One servo sometimes works two linkages at right angles, and for that its bag needs a horn with rows of holes for 1.2 mm wire in four directions, starting 8 mm or less from the axis and reaching at least 15 mm. The servo gives up to 0.62 N m through a spline of 25 ridges, 5.9 mm over crests and 5.4 in the roots, whose end stands 3.5 mm above the case; a 2.2 mm screw with a 4.7 mm flange goes into that end. Users push the horn on by hand. Its swing must stay inside a 42 mm circle, and we need 200,000 a year.

Four arms reach as far as a full disc would with much less plastic. Each has four 1.4 mm holes, from 7.6 to 16.6 mm out in steps of 3, and the span is 37 mm.

A rod in the last hole pushes with 620 / 16.6 = 37 N. Beside the hub, where the arm is 7.6 mm wide and 2.2 thick, that bends it to about 20 MPa, well within nylon. The arm keeps this width to 8 mm out, past the middle of the first hole, then tapers to a 3.8 mm tip that leaves 1.2 mm beside the last hole. The corners between arms are rounded to 2 mm.

It is moulded in unfilled nylon, which stretches enough for a socket 0.03 mm tight on the spline.

CAD program (build123d, mm):

```python
"""Cross horn, drawn hub up, with z = 0 on the arms' outer face; on the servo it sits hub down."""

from math import atan, cos, pi, radians, sin, tan
from build123d import *

DRAFT = 0.5
SPLINE_TEETH, SPLINE_D, SPLINE_ROOT = 25, 5.9, 5.4  # 25T standard servo spline
SPLINE_GRIP = 0.03  # the horns' sockets are so much smaller across: a thumb's push
HORN_THICK, HORN_HOLE, HUB_D, HUB_EDGE, HUB_BLEND = 2.2, 1.4, 8.9, 0.6, 0.5
EJECTOR_D = 3.4
EJECTOR_DEPTH = 0.1
SOCKET_DEPTH, HUB_FLOOR, HORN_SCREW_HOLE, HORN_RECESS_D = 3.1, 1.2, 2.5, 5.4
ARM_HORN_HEIGHT, ARM_FIRST_HOLE, ARM_PITCH, ARM_HOLES = 5.1, 7.6, 3, 4
CROSS_SPAN, CROSS_TIP_R, CROSS_ARM_WIDTH, CROSS_WIDEST_AT, CROSS_BLEND = 37, 1.9, 7.6, 8, 2
ON_BASE = (Align.CENTER, Align.CENTER, Align.MIN)


def above(z):
    """A sketch plane at that height, facing up."""
    return Plane.XY.offset(z)


def below(z):
    """A sketch plane at that height, facing down."""
    return Plane(origin=(0, 0, z), x_dir=(1, 0, 0), z_dir=(0, 0, -1))


def polar(r, angle):
    return (r * cos(angle), r * sin(angle))


def boss(d, root_z, top_z, angle, edge, blend):
    """A drafted round boss with a rounded top edge, blended into the face that it stands on."""
    top_r, foot_r, sunk_z = d / 2 - (top_z - root_z) * tan(radians(angle)), d / 2 + 1.1 * blend, root_z - blend
    with BuildPart() as part:
        with BuildSketch(Plane.XZ) as section:
            Polygon((0, sunk_z), (foot_r, sunk_z), (foot_r, root_z), (d / 2, root_z), (top_r, top_z), (0, top_z), align=None)
            fillet(section.vertices().sort_by_distance((top_r, top_z))[0], edge)
            fillet(section.vertices().sort_by_distance((d / 2, root_z))[0], blend)
        revolve(axis=Axis.Z)
    return part.part


def ring_of(tooth, teeth, first_tooth=0):
    """One tooth's edges, patterned round into a face."""
    with BuildSketch() as outline:
        add(Face(Wire([edge.rotate(Axis.Z, first_tooth + 360 * k / teeth) for k in range(teeth) for edge in tooth])))
    return outline.sketch


def serration(teeth, tip_d, root_d):
    """Rounded ridges round a shaft."""
    quarter, mid_r = pi / teeth / 2, (tip_d + root_d) / 4
    with BuildLine() as tooth:
        ThreePointArc(polar(mid_r, -quarter), polar(tip_d / 2, 0), polar(mid_r, quarter))
        ThreePointArc(polar(mid_r, quarter), polar(root_d / 2, 2 * quarter), polar(mid_r, 3 * quarter))
    return ring_of(tooth.edges(), teeth)


def spline_outline(grip=0):
    """The 25T serration."""
    return serration(SPLINE_TEETH, SPLINE_D - grip, SPLINE_ROOT - grip)


def horn_hub(base_z, height):
    """The hub that all horns share, standing on the arms."""
    return boss(HUB_D, base_z, height, 2 * DRAFT, HUB_EDGE, HUB_BLEND)


def ejector_rings(radius, count):
    """What the ejector sleeves take out round one hole of each arm."""
    with BuildPart() as rings, Locations(below(HORN_THICK)), PolarLocations(radius, count):
        Cylinder(EJECTOR_D / 2, EJECTOR_DEPTH, align=ON_BASE)
    return rings.part


def horn_bore(height):
    """What is taken out of a hub: spline socket with its lead-in, screw hole and recess for the screw's head."""
    with BuildPart() as bore:
        extrude(above(height - SOCKET_DEPTH) * spline_outline(SPLINE_GRIP), amount=SOCKET_DEPTH)
        with Locations(below(height)):
            Cone(SPLINE_D / 2 + 0.1, SPLINE_ROOT / 2 - 0.05, 0.4, align=ON_BASE)
        Cylinder(HORN_SCREW_HOLE / 2, height, align=ON_BASE)
        Cylinder(HORN_RECESS_D / 2, height - SOCKET_DEPTH - HUB_FLOOR, align=ON_BASE)
    return bore.part


def double_arm(span, tip_r, root_width, widest_at=0):
    """Two tapered arms along X with round tips."""
    tip_x = span / 2 - tip_r
    lean = atan((root_width / 2 - tip_r) / (tip_x - widest_at))
    heel = (tip_x + tip_r * sin(lean), tip_r * cos(lean))
    with BuildSketch() as arm:
        with BuildLine():
            Polyline(*([(0, root_width / 2)] if widest_at else []), (widest_at, root_width / 2), heel)
            ThreePointArc(heel, (span / 2, 0), (heel[0], -heel[1]))
            Polyline((heel[0], -heel[1]), (widest_at, -root_width / 2), *([(0, -root_width / 2)] if widest_at else []))
            mirror(about=Plane.YZ)
        make_face()
    return arm.sketch


with BuildPart() as horn:
    with BuildSketch() as arms:
        with PolarLocations(0, 2, angular_range=180):
            add(double_arm(CROSS_SPAN, CROSS_TIP_R, CROSS_ARM_WIDTH, CROSS_WIDEST_AT))
        fillet([v for v in arms.vertices() if abs(abs(v.X) - abs(v.Y)) < 0.01], CROSS_BLEND)
        for k in range(ARM_HOLES):
            with PolarLocations(ARM_FIRST_HOLE + k * ARM_PITCH, 4):
                Circle(HORN_HOLE / 2, mode=Mode.SUBTRACT)
    extrude(amount=HORN_THICK, dir=(0, 0, 1))
    add(ejector_rings(ARM_FIRST_HOLE + 2 * ARM_PITCH, 4), mode=Mode.SUBTRACT)
    add(horn_hub(HORN_THICK, ARM_HORN_HEIGHT))
    add(horn_bore(ARM_HORN_HEIGHT), mode=Mode.SUBTRACT)

result = horn.part
```
